The body of a rotary indexing table stands on a machining centre's table and holds spindle, worm drive and air clamp. Distances run forward from its rear face.
- Spindle axis: 135 ± 0.05 mm above the base, along 14 mm table slots. Toe clamps hold front and rear.
- Bearing cups: 140 mm, backed at 101 mm through a 139.5 mm shim; 100 mm, backed at 54 mm.
- The spindle enters from the front with its 127 mm worm wheel.
- Worm axis: crosswise at 71 mm, 80 mm below the spindle. Its 74 mm carrier enters from the motor side; a 42 mm bearing sits opposite.
- Clamp: 156 mm piston from the rear. Brake discs press on a 126 to 138 mm ring at 22.25 mm.
- Rear plate: four M8 screws, 72 mm sideways and 71 mm up or down from the axis.
- Loads: 7.84 kN rearward thrust, 350 N m tilting, 150 N m locked.
- Oil inside, coolant outside.
- Height at most 250 mm; 400 a year.

The body must join two crossing axes, an oil bath and a brake room, so it is one sand casting in GJL-300. The room round the worm is cored, and the seats are bored afterwards.

Behind the front bearing seat lies a 132 mm chamber, which the 127 mm wheel passes with 2.5 mm to spare all round. The shoulder between them takes the thrust through the 139.5 mm shim, at 7,840 / (π/4 × (139.5² − 132²)) = 4.9 MPa. The oil filler's 18.5 mm drill hole is centred at 88 mm, which leaves 101 − (88 + 9.25) = 3.75 mm of iron behind this shoulder. Centred at 94 mm, it would cut a 12 mm wide notch in the shoulder's top and run 2.25 mm into the bearing seat. A 4 mm web backs the rear cup.

The body is 220 mm high. That leaves 85 − 78 = 7 mm of iron over the clamp bore, and 4.4 mm at the piston's O-ring groove.

One upper corner is rounded to 88 mm radius, which saves iron. The rear 25 mm stay square, because the plate's screws sit √(72² + 71²) = 101 mm out.

A 10 mm front ledge and a 28 mm slot across the rear take the toe clamps. A 14 mm keyway holds the guide blocks. A 5 mm hole, met by a 6 mm one from below, drains the brake room into a slot under the base.

The part in CadQuery (millimetres):

```python
"""Housing: the rear face is x = 0, the spindle runs along x over y = 0, and the base is z = 5."""

import cadquery as cq
from math import cos, radians, sin

G18, G14 = 9.728, 13.157  # ISO 228 pipe threads
PITCH = {4: 0.7, 5: 0.8, 6: 1, 8: 1.25, 10: 1.5, 20: 1.5, G18: 0.907, G14: 1.337}
EDGE = 0.5
GLAND_W = 4
THIN_CORD, THIN_W, THIN_H = 2, 2.7, 1.5


def circle(d, count, start=0):
    """Evenly spaced places on a bolt circle."""
    return [polar(d / 2, start + 360 * k / count) for k in range(count)]


def polar(r, angle):
    return r * cos(radians(angle)), r * sin(radians(angle))


def corners(u, v):
    return [(u, v), (-u, v), (-u, -v), (u, -v)]


BASE = 5  # the guide blocks stand out of the base
CENTRE, TOP, LEDGE = BASE + 135, BASE + 220, BASE + 25
SHOULDER_R, FAR, FRONT, FOOT = 88, 115, 137, 147
FLANGE, LUG, LUG_R, CAST_R = 25, 23, 10, 5
CLAMP_SLOT_W, CLAMP_SLOT_DEEP, CLAMP_SLOT_END = 18, 8, 72  # for toe clamps when it lies face up
REAR_SLOT_Z, REAR_SLOT_W, REAR_SLOT_DEEP, REAR_SLOT_END = BASE + 36, 28, 13, 86
KEYWAY_W, KEYWAY_DEEP = 14, 5  # for 14 h7 guide blocks
CHAMBER_D, CHAMBER_X, WEB_BORE, TROUGH_D, TROUGH_END = 132, 58, 92, 54, 52  # oil bath
BATH_VENT_AT, BATH_VENT_DEEP = (92, CENTRE + 45), 73  # it breathes into the motor cover, out of the coolant
FILL_AT = (88, 0)  # its drill hole stays behind the front bearing's shoulder
FILL_THREAD = 20
EYE_AT = (90, 64)
EYE_THREAD = 10
SIGHT_AT, SIGHT_D, SIGHT_DEEP, SIGHT_BORE, SIGHT_WAY = (75, CENTRE - 8), 20, 10, 12, 28
DRAIN_AT = (-15, BASE + 35)
AIR_Y, AIR_X, AIR_SLANT, AIR_PLUG, VALVE_X, SWITCH_X = 100, 12.5, 10, 5, 56, 86  # clamp air drillings
CENTRES = 80
WORM_X = 71
WORM_Z = CENTRE - CENTRES
FAR_BEARING_OD = 42
RETAINER_D = 74
RETAINER_Y = 54
STAND_OFF = 6
RETAINER_SCREWS = 6, corners(46, 17)  # screws: thread, spots
FRONT_BEARING_OD = 140
REAR_BEARING_OD = 100
REAR_SEAL_OD, REAR_SEAL_W = 105, 10
SPINDLE_X = 23
REAR_CUP_X = 54
FRONT_CUP_X = 102
SHIM_W = 1  # behind the front cup, ground to suit: it centres the wheel's throat on the worm
SHIM_X = FRONT_CUP_X - SHIM_W
RING_SCREWS = 5, circle(151, 8, 22.5)
REAR_SCREWS = 8, corners(72, 71)
SIDE_AT = (68, BASE + 52.5)
SIDE_SCREWS, SIDE_RING = (4, corners(32, 24)), 46
CLAMP_BORE = 156
FRICTION_ID = 126
DISCS, BRAKE_T, BRAKE_GAP, SLIDING_H = 2, 0.5, 0.25, 2.6  # sliding O-rings are squeezed less
SPACER_T = BRAKE_T + 2 * BRAKE_GAP
PACK_PITCH, ANVIL_X = BRAKE_T + SPACER_T, SPINDLE_X - SPACER_T + BRAKE_GAP  # the anvil is the housing's friction face
PACK_X = ANVIL_X - DISCS * PACK_PITCH
RIM_CIRCLE = 147.5
STRAPS = 5
STATOR_SCREWS = 4, circle(RIM_CIRCLE, STRAPS)
RETURN_FITTED = 21
RETURN_SPOTS = circle(RIM_CIRCLE, STRAPS, 180 / STRAPS)
RETURN_HOLE = 7.5
PISTON_NOSE = 4
RETURN_X = PACK_X - PISTON_NOSE
CLAMP_GROOVE_X, CLAMP_GROOVE_ROOT = 10, CLAMP_BORE + 2 * SLIDING_H
COVER_SCREWS = 5, [(8, 13), (140.5, 13), (140.5, 115), (140.5, 217), (48, 217), (12, 170)]
PORT_TAP = 9
BLOCK_SCREWS = 5, [(13, 0), (134, 0)]
EARTH_SCREWS = 4, [(106, 114), (119, 114)]
EARTH_TAP = 10, 12.5
CLIP_AT = (119, 181)
CLIP_ARM = 13
CLIP_SCREW = 4, [(CLIP_AT[0] - CLIP_ARM, CLIP_AT[1])]
ON_AXIS = [(0, 0)]


# Every place has its z pointing into the metal.
def on_spindle(x, way=1):
    """A place on the spindle's axis, with z toward the faceplate (way=-1: away from it)."""
    return cq.Plane((x, 0, CENTRE), (0, 1, 0), (way, 0, 0))


def on_worm(y, way=-1):
    """A place on the worm's axis, with z away from the motor (way=1: toward it)."""
    return cq.Plane((WORM_X, y, WORM_Z), (1, 0, 0), (0, way, 0))


def on_near_face(x, z):
    return cq.Plane((x, -SHOULDER_R, z), (1, 0, 0), (0, 1, 0))


def on_top(x, y):
    return cq.Plane((x, y, TOP), (1, 0, 0), (0, 0, -1))


FAR_FACE = cq.Plane((0, FAR, 0), (1, 0, 0), (0, -1, 0))
SIDE_PLACE = on_near_face(*SIDE_AT)
DRAIN_PLACE = cq.Plane((FRONT, *DRAIN_AT), (0, 1, 0), (-1, 0, 0))
KEYWAY_PLACE = cq.Plane((0, 0, BASE + KEYWAY_DEEP), (1, 0, 0), (0, 0, 1))
AIR_U, AIR_V = sin(radians(AIR_SLANT)), cos(radians(AIR_SLANT))
AIR_PLACE = cq.Plane((AIR_X + EDGE * AIR_U, FAR + EDGE * AIR_V, CENTRE), (0, 0, 1), (-AIR_U, -AIR_V, 0))
ANVIL_PLACE = on_spindle(ANVIL_X)
HOUSING_SEATS = [  # mouth, diameter, depth
    (on_spindle(FRONT, -1), FRONT_BEARING_OD, FRONT - SHIM_X),
    (on_spindle(FRONT, -1), CHAMBER_D, FRONT - CHAMBER_X),
    (on_spindle(FRONT, -1), WEB_BORE, FRONT),
    (on_spindle(0), REAR_BEARING_OD, REAR_CUP_X),
    (on_spindle(0), REAR_SEAL_OD, SPINDLE_X + REAR_SEAL_W),
    (on_spindle(0), FRICTION_ID, SPINDLE_X),
    (on_spindle(0), CLAMP_BORE, ANVIL_X),
    (on_spindle(0), CLAMP_BORE + 2 * THIN_W, THIN_H),
    (on_worm(FAR), RETAINER_D, FAR - RETAINER_Y + STAND_OFF),
    (on_worm(FAR), FAR_BEARING_OD, FAR + SHOULDER_R),
    (on_worm(-SHOULDER_R, 1), SIDE_RING + 2 * THIN_CORD, THIN_H),
    (on_near_face(*SIGHT_AT), SIGHT_D, SIGHT_DEEP),
    (on_near_face(*SIGHT_AT), SIGHT_BORE, SIGHT_WAY)]
LEAD_IN, LEAD_IN_L = 0.7, 2  # where a seal enters its bore
HOUSING_LEAD_INS = [(on_spindle(FRONT, -1), FRONT_BEARING_OD), (on_spindle(SPINDLE_X), REAR_SEAL_OD), (on_worm(FAR), RETAINER_D)]
WEEP_D, WEEP_X, WEEP_R = 5, FLANGE + CLAMP_SLOT_W / 2, 75  # the brake's room drains and breathes into the slot under the base
WEEP_PLACE = cq.Plane((WEEP_X, 0, BASE + CLAMP_SLOT_DEEP), (1, 0, 0), (0, 0, 1))
HOUSING_HOLES = [  # spring pockets and weep holes: place, diameter, spots, depth
    (ANVIL_PLACE, RETURN_HOLE, RETURN_SPOTS, RETURN_X + RETURN_FITTED - ANVIL_X),
    (ANVIL_PLACE, WEEP_D, [(0, -WEEP_R)], WEEP_X - ANVIL_X),
    (WEEP_PLACE, WEEP_D + 1, ON_AXIS, CENTRE - WEEP_R - BASE - CLAMP_SLOT_DEEP + 3)]
HOUSING_TAPS = [  # place, thread, spots, tapped depth, drilled depth
    (on_spindle(FRONT, -1), *RING_SCREWS, 10, 13),
    (on_spindle(0), *REAR_SCREWS, 16, 18.5),
    (SIDE_PLACE, *SIDE_SCREWS, 10, 12.5),
    (ANVIL_PLACE, *STATOR_SCREWS, 10, 12.5),
    (FAR_FACE, *EARTH_SCREWS, *EARTH_TAP),
    (FAR_FACE, *CLIP_SCREW, *EARTH_TAP),
    (on_worm(FAR), *RETAINER_SCREWS, 20, 23),
    (FAR_FACE, *COVER_SCREWS, 13, 16),
    (KEYWAY_PLACE, *BLOCK_SCREWS, 10, 12.5),
    (on_top(*FILL_AT), FILL_THREAD, ON_AXIS, 15, 24),
    (on_top(*EYE_AT), EYE_THREAD, ON_AXIS, 18, 23),
    (DRAIN_PLACE, G14, ON_AXIS, 13, FRONT - WORM_X),
    (FAR_FACE, G18, [BATH_VENT_AT], PORT_TAP, BATH_VENT_DEEP),
    (on_spindle(0), G18, [(AIR_Y, 0)], 9.5, SWITCH_X + 6),
    (FAR_FACE, G18, [(VALVE_X, CENTRE), (SWITCH_X, CENTRE)], PORT_TAP, FAR - AIR_Y),
    (AIR_PLACE, AIR_PLUG, ON_AXIS, 9, FAR - CLAMP_BORE / 2 + 3)]


def core(size):
    """Tap drill."""
    return round(size - PITCH[size], 1)


def bores(place, d, spots, depth):
    """Round cutters going into the metal at each spot."""
    return cq.Workplane(place).pushPoints(spots).circle(d / 2).extrude(depth)


def shoulder_cutter():
    """What is left off in front of the rear flange to round the shoulder."""
    return (
        cq.Workplane("XZ", origin=(0, 0, CENTRE))
        .moveTo(FLANGE, 2 * SHOULDER_R)
        .lineTo(FLANGE, SHOULDER_R + CAST_R)
        .tangentArcPoint((CAST_R, -CAST_R))
        .lineTo(FLANGE + FOOT, SHOULDER_R)
        .lineTo(FLANGE + FOOT, 2 * SHOULDER_R)
        .close()
        .revolve(90, (0, 0, 0), (1, 0, 0))
    )


def oil_trough():
    """The cored room round the worm."""
    return (
        cq.Workplane(on_worm(TROUGH_END))
        .circle(TROUGH_D / 2)
        .extrude(2 * TROUGH_END)
        .faces("<Y").edges()
        .fillet(CAST_R - 1)
    )


housing = (
    cq.Workplane("XZ", origin=(0, FAR, 0))
    .polyline([(0, BASE), (FOOT, BASE), (FOOT, LEDGE), (FRONT, LEDGE), (FRONT, TOP), (0, TOP)])
    .close()
    .extrude(SHOULDER_R + FAR)
)
lug = cq.Workplane(origin=(FRONT, FAR - LUG, BASE)).box(FOOT - FRONT, LUG, TOP - BASE, centered=False)
housing = (
    housing.union(lug)
    .edges("|X")
    .edges(cq.selectors.NearestToPointSelector((FRONT + 5, FAR - LUG, LEDGE)))
    .fillet(LUG_R)
    .cut(shoulder_cutter())
)

for z in (BASE, TOP - CLAMP_SLOT_DEEP):
    clamp_slot = (
        cq.Workplane(origin=(FLANGE + CLAMP_SLOT_W / 2, -SHOULDER_R, z))
        .slot2D(2 * (CLAMP_SLOT_END + SHOULDER_R) + CLAMP_SLOT_W, CLAMP_SLOT_W, 90)
        .extrude(CLAMP_SLOT_DEEP)
    )
    housing = housing.cut(clamp_slot)
rear_slot = (
    cq.Workplane("YZ", origin=(0, -SHOULDER_R, REAR_SLOT_Z))
    .slot2D(2 * (REAR_SLOT_END + SHOULDER_R) + REAR_SLOT_W, REAR_SLOT_W)
    .extrude(REAR_SLOT_DEEP)
)
keyway = cq.Workplane(origin=(0, 0, BASE)).box(2 * FOOT, KEYWAY_W, KEYWAY_DEEP, centered=(True, True, False))
housing = housing.cut(rear_slot).cut(keyway).cut(oil_trough())

for mouth, d, depth in HOUSING_SEATS:
    housing = housing.cut(bores(mouth, d, ON_AXIS, depth))
for mouth, d in HOUSING_LEAD_INS:
    housing = housing.cut(cq.Solid.makeCone(d / 2 + LEAD_IN, d / 2, LEAD_IN_L, mouth.origin, mouth.zDir))
housing = housing.cut(bores(on_spindle(CLAMP_GROOVE_X), CLAMP_GROOVE_ROOT, ON_AXIS, GLAND_W))
for place, size, spots, depth, drilled in HOUSING_TAPS:
    housing = housing.cut(bores(place, size, spots, depth)).cut(bores(place, core(size), spots, drilled))
for place, d, spots, depth in HOUSING_HOLES:
    housing = housing.cut(bores(place, d, spots, depth))

result = housing
```
